- Small brace at each end of a brush frame. It links the tip of a lever to the upright rib of the arm that holds the brush.
- Datum: the middle of the lever's tip, which is rounded to a 14 radius. The lever is 6 thick, and the brace lies on its outer face.
- The rib's near side face stands 40 behind the datum, and reaches 24 outward beyond the lever's outer face. The joint on it is 135 below.
- Brush drag can load it with about 0.9 kN, pull or push.
- It hangs at the end of a long boom, so it should be light. Wet and painted. 24 a year.

With 0.9 kN either way the brace could be very thin in tension, so buckling is what I check. A strip of 16 x 4 mm S355, 139 mm between its end centres, buckles at about 9 kN even if its ends are free to turn. In tension it sees 900 / 64 = 14 MPa. It weighs under 80 g.

I laser-cut it flat, with both ends rounded to 8 mm. The upper end stays inside the lever's 14 mm tip, which leaves a ledge for a fillet weld round that end. The lower end just touches the rib's side face and is welded there. Nothing has to move, so holes and pins would only add play.

The part in FreeCAD (millimetres):

```python
"""Lever tie. Thin link from the lever's tip down to the arm's rib.

y runs to the rear and z up. The middle of the lever's tip lies at y = -70, z = -410; x = 0 is the middle of the tie's thickness.
"""

import FreeCAD as App
import Part
from FreeCAD import Vector

BEAM_Z = -545
CROSS_ROD = (-200, -410)
ROD_LEVER = 130
LEVER_TIE = (16, 4)


def slot(a, b, width):
    along = (b - a).normalize() * (width / 2)
    side = Vector(1, 0, 0).cross(along)
    return Part.Face(Part.Wire([
        Part.LineSegment(a + side, b + side).toShape(),
        Part.Arc(b + side, b + along, b - side).toShape(),
        Part.LineSegment(b - side, a - side).toShape(),
        Part.Arc(a - side, a - along, a + side).toShape(),
    ]))


x = -LEVER_TIE[1] / 2
profile = slot(Vector(x, CROSS_ROD[0] + ROD_LEVER, CROSS_ROD[1]), Vector(x, -38, BEAM_Z), LEVER_TIE[0])

result = profile.extrude(Vector(LEVER_TIE[1], 0, 0))
Part.show(result)
```
